Rain must stay out of the mower's drive housing, which holds the motor electronics. Please design the seal between the housing and its flat lid, a 3 mm aluminium sheet of 792 × 188 mm.

Take the lid's centre as datum, x along its length. The housing's long lips are flat from y = 69 to 94 mm on both sides. At the ends, the top edges of two end plates form the seat, from x = 380 to 392 mm. Everything inside must stay open for cables and boards.

M6 bolts stand at y = ±82 mm and at x = 0, ±122, ±244 and ±366 mm. A hard stop of 10 mm outside diameter round each bolt holds the gap at 2 mm. The lid comes off for repairs. Volume is 600 a year.

The bolts are 122 mm apart and the lid is thin, so a stiff seal would bow it up between them. I choose soft closed-cell foam, 3 mm thick. The stops squeeze it by a third of its thickness, to 2 mm, and it soaks up no water.

It is one frame, 792 × 188 mm outside with a 760 × 130 mm window, so there are no joints to leak. The window's ends line up with the inner faces of the end plates, which gives the foam their full 12 mm to sit on.

Fourteen holes of 10.5 mm clear the stops by 0.25 mm all round. Outside each hole 6.7 mm of foam remains, and inside it 7.7 mm lies on the flat of the lip. A steel-rule die cuts outline, window and holes in one stroke, and such a die is cheap enough for 600 a year.

CAD program (build123d, mm):

```python
"""Deck gasket."""

from build123d import *

BOX_X = 396
BOX_Y = 65
BOX_LIP = 94
END_X = 380
DECK_BOLTS_X = [122 * k for k in range(-3, 4)]
DECK_BOLT_Y = 82
SPACER = {5.3: 8, 6.6: 10, 9: 12}  # bore and outside diameter of spacers round bolts; the one with a 6.6 bore is the lid's hard stop
GASKET = 3
SIDES = (1, -1)


def both(half):
    """The right half of an outline, followed by its mirror image."""
    return [*half, *[(-x, y) for x, y in half[::-1]]]


def shifted(points, inset):
    """An anticlockwise polygon with its sides moved inward, all alike or each by its own amount."""
    corners, out = [Vector(p) for p in points], []
    inset = inset if isinstance(inset, list) else [inset] * len(corners)
    for k, p in enumerate(corners):
        a, b = (p - corners[k - 1]).normalized(), (corners[(k + 1) % len(corners)] - p).normalized()
        q = p + (b * inset[k - 1] - a * inset[k]) / a.cross(b).Z
        out.append((q.X, q.Y))
    return out


def rounded(points, radii=0, inset=0):
    """A polygon with a radius at each corner."""
    points = shifted(points, inset) if inset else points
    radii = radii if isinstance(radii, list) else [radii] * len(points)
    if sum(a[0] * b[1] - a[1] * b[0] for a, b in zip(points, points[1:] + points[:1])) < 0:
        points, radii = points[::-1], radii[::-1]
    with BuildSketch() as sketch:
        Polygon(*points, align=None)
        for p, r in zip(points, radii):
            if r:
                fillet(sketch.vertices().sort_by_distance((*p, 0))[0], r)
    return sketch.sketch


def holes(plane, points, d, depth=12):
    """Holes through the part that is being built, square to plane and reaching depth to each side of it."""
    with Locations(plane), Locations(*points):
        Cylinder(d / 2, 2 * depth, mode=Mode.SUBTRACT)


def oblong(w, h, y=0):
    return both([(w / 2, y - h / 2), (w / 2, y + h / 2)])


DECK_BOLTS = [(x, s * DECK_BOLT_Y) for x in DECK_BOLTS_X for s in SIDES]
DECK_GASKET = ((2 * BOX_X, 2 * BOX_LIP), 5, (2 * END_X, 2 * BOX_Y), 4, DECK_BOLTS, SPACER[6.6] + 0.5)


def gasket(size, radius, window, window_radius, points, d):
    with BuildPart() as part:
        extrude(rounded(oblong(*size), radius), GASKET)
        extrude(rounded(oblong(*window), window_radius), GASKET, mode=Mode.SUBTRACT)
        holes(Plane.XY, points, d)
    return part.part


result = gasket(*DECK_GASKET)
```
